Design the piece that holds an action camera on the nose of a small quadcopter.

Take the centre of the top plate's upper face as datum, nose toward −y, mm. The plate is 36 wide there and ends at y = −49. Two M3 button screws, heads 5.7 across, go down at (±14, −45) into standoffs under the plate. The battery begins at y = −23.

The camera has the usual hinge: two fingers, 3 thick and 6.1 between centres, rounded to 7 about an M5 bolt. The pilot sets its pitch and tightens the bolt by hand, with no spanner on the far side. The camera weighs 120 g, centred 25 above the bolt. A 10 g stop pulls it forward with 12 N.

Indoor use; 300 a year.

The fork has three fingers with 3.1 mm gaps, to take the camera's two. It is printed solid in PETG on its front face, so the layers run up the fingers and bending doesn't peel them apart. The gaps end in round floors, sunk 1 mm into the base, which spread the stress at the finger roots.

One outer finger is 6 mm thick. An M5 thin nut slides into it from behind and sits between walls of 1.7 and 1.4 mm, so the bolt needs no spanner.

The base is 35 × 20 × 4 mm and stops 6 mm short of the battery. Its front corners are sunk to 3 mm for the screw heads, which clear the thick finger by 0.5 mm. The screws sit only 4 mm behind the front edge. With the bolt 13 mm up, a 12 N pull loads them with 12 × 38/4 = 114 N together, about 3.5 MPa under each head.

The part in FreeCAD (millimetres):

```python
"""Action camera mount. Origin on the top plate's centre."""

import math
import FreeCAD as App
import Part
from FreeCAD import Vector

MOTOR_Y = 45
POST_X = 14  # the standoffs stand in line with the motors
CORNERS = [(1, -1), (-1, -1), (-1, 1), (1, 1)]  # front left, front right, rear right, rear left
PRINTED_M3 = 3.4
BODY_L = 98
BLEND_R = 2
MOUNT_W, MOUNT_L, MOUNT_T, MOUNT_SEAT, MOUNT_EDGE = 35, 20, 4, 3, 0.5
SEAT_X, SEAT_Y, SEAT_SLANT = 10.8, -36.5, 40  # the front corners are sunk for the screw heads
FINGER_T, FINGER_GAP, FINGER_R, NUT_FINGER_T, GAP_SINK = 3, 3.1, 7, 6, 1
FORK_Y, FORK_Z, FORK_HOLE = FINGER_R - BODY_L / 2, MOUNT_T + 9, 5.3
NUT_SLOT = (8.1, 2.9)
NUT_WALL = 1.7
FORK_NUT_X = FINGER_T / 2 + FINGER_GAP + NUT_WALL
POSTS = [(a * POST_X, b * MOTOR_Y) for a, b in CORNERS]


def polar(r, angle):
    return r * math.cos(math.radians(angle)), r * math.sin(math.radians(angle))


front, pitch, pivot = -BODY_L / 2, FINGER_T + FINGER_GAP, Vector(0, FORK_Y, FORK_Z)
out, back = polar(MOUNT_L, -SEAT_SLANT)

mount = Part.makeBox(MOUNT_W, MOUNT_L, MOUNT_T, Vector(-MOUNT_W / 2, front, 0))
mount = mount.makeFillet(BLEND_R, [e for e in mount.Edges if abs(e.CenterOfMass.z - MOUNT_T / 2) < 0.01])
mount = mount.makeChamfer(MOUNT_EDGE, [e for e in mount.Edges if e.CenterOfMass.z > MOUNT_T - 0.01])

seat = Part.Face(Part.makePolygon([
    Vector(SEAT_X, SEAT_Y, MOUNT_SEAT),
    Vector(SEAT_X, SEAT_Y + back, MOUNT_SEAT),
    Vector(SEAT_X + out, SEAT_Y + back, MOUNT_SEAT),
    Vector(SEAT_X, SEAT_Y, MOUNT_SEAT),
])).extrude(Vector(0, 0, MOUNT_T - MOUNT_SEAT))
mount = mount.cut(seat).cut(seat.mirror(Vector(0, 0, 0), Vector(1, 0, 0)))

# round floors in the gaps spread the fingers' bending
for a in (1, -1):
    floor = Vector(a * pitch / 2, front, MOUNT_T - GAP_SINK + FINGER_GAP / 2)
    mount = mount.cut(Part.makeCylinder(FINGER_GAP / 2, 2 * FINGER_R, floor, Vector(0, 1, 0)))

top = Part.Arc(
    pivot + Vector(0, -FINGER_R, 0),
    pivot + Vector(0, 0, FINGER_R),
    pivot + Vector(0, FINGER_R, 0),
).toShape()
sides = Part.makePolygon([
    pivot + Vector(0, FINGER_R, 0),
    pivot + Vector(0, FINGER_R, -FORK_Z),
    pivot + Vector(0, -FINGER_R, -FORK_Z),
    pivot + Vector(0, -FINGER_R, 0),
])
profile = Part.Face(Part.Wire([top] + sides.Edges))
fingers = []
for k, thick in ((-1, FINGER_T), (0, FINGER_T), (1, NUT_FINGER_T)):
    finger = profile.translated(Vector(k * pitch - FINGER_T / 2, 0, 0))
    fingers.append(finger.extrude(Vector(thick, 0, 0)))
mount = mount.multiFuse(fingers).removeSplitter()
mount = mount.cut(Part.makeCylinder(FORK_HOLE / 2, MOUNT_W, pivot - Vector(MOUNT_W / 2, 0, 0), Vector(1, 0, 0)))

# the nut slides in from behind
flat = NUT_SLOT[0] / 2
corner = flat / math.cos(math.radians(30))
nut = Part.Face(Part.makePolygon([
    pivot + Vector(FORK_NUT_X, y, z)
    for y, z in (
        (-corner, 0),
        (-corner / 2, -flat),
        (2 * FINGER_R, -flat),
        (2 * FINGER_R, flat),
        (-corner / 2, flat),
        (-corner, 0),
    )
])).extrude(Vector(NUT_SLOT[1], 0, 0))
mount = mount.cut(nut)

for x, y in POSTS[:2]:
    mount = mount.cut(Part.makeCylinder(PRINTED_M3 / 2, MOUNT_T, Vector(x, y, 0)))

result = mount.removeSplitter()
Part.show(result)
```
